A boom rod slides inside a steel tube and leaves it through a collar at the front. Its hidden tail end needs something that keeps it from coming out and steadies it. The datum is the shoulder at the rod's tail, in mm.

- Rod: 10 diameter; behind the shoulder, an M8 thread 12 long.
- Tube: 12 bore, not honed.
- Collar: 10.2 bore, starting at the tube's end and reaching 16 ahead of it.
- With the rod fully in, the near side of a cross pin lies 41.5 behind the datum.
- Load with the rod fully out: 2.2 N m, shared between this part and the collar's front edge; also a sharp tug by hand.
- It slides and turns dry, and must not score the tube.
- 200 a year.

Fully drawn out, the rod is held by the collar's front edge and by the tail of this part. A length of 14 mm makes that 16 + 14 = 30 mm, so 2.2 N m becomes about 73 N on the tube's wall. A shorter piece would raise it.

I turn it from free-machining brass, which slides dry on steel without scoring it. The diameter is 11.6 mm: 0.2 mm clear of the tube all round, and 0.7 mm a side larger than the collar's bore. The end chamfers are held to 0.3 mm, so 0.4 mm of flat face still meets the collar when someone tugs.

An M8 thread runs right through, so the part screws up to the rod's shoulder either way round. The thread alone is not enough: when the rod is turned, the stop drags on the tube and can unscrew, and then the rod comes out. With a dry friction of 0.5, the drag is 73 × 0.5 × 5.8 = 212 N mm, or about 0.2 N m. So I set the stop with medium thread locker, which holds a few newton metres on an M8 thread. Both threads are degreased first, and what squeezes out is wiped off before the rod goes into the tube. The rod's 12 mm thread ends inside it, and 27.5 mm stays free before the cross pin.

The part in build123d (millimetres):

```python
"""Rod stop."""

from build123d import *

SMALL_EDGE = 0.3
ROD_THREAD = 8
ROD_STOP_D, ROD_STOP_L = 11.6, 14
LOW = (Align.CENTER, Align.CENTER, Align.MIN)


def barrel(d, z0, z1, mode=Mode.ADD):
    """A round length about the z axis."""
    with Locations((0, 0, z0)):
        Cylinder(d / 2, z1 - z0, align=LOW, mode=mode)


def bore(d, z0, z1):
    barrel(d, z0, z1, Mode.SUBTRACT)


def rims(part, *circles):
    """The circular edges about the z axis with these (diameter, z)."""
    return [e for e in part.edges().filter_by(GeomType.CIRCLE) for d, z in circles
            if abs(e.radius - d / 2) < 1e-3 and (e.arc_center - Vector(0, 0, z)).length < 1e-3]


with BuildPart() as stop:
    barrel(ROD_STOP_D, 0, ROD_STOP_L)
    bore(ROD_THREAD, 0, ROD_STOP_L)  # M8, set on the rod with medium thread locker
    chamfer(rims(stop, (ROD_STOP_D, 0), (ROD_STOP_D, ROD_STOP_L)), SMALL_EDGE)

result = stop.part
```
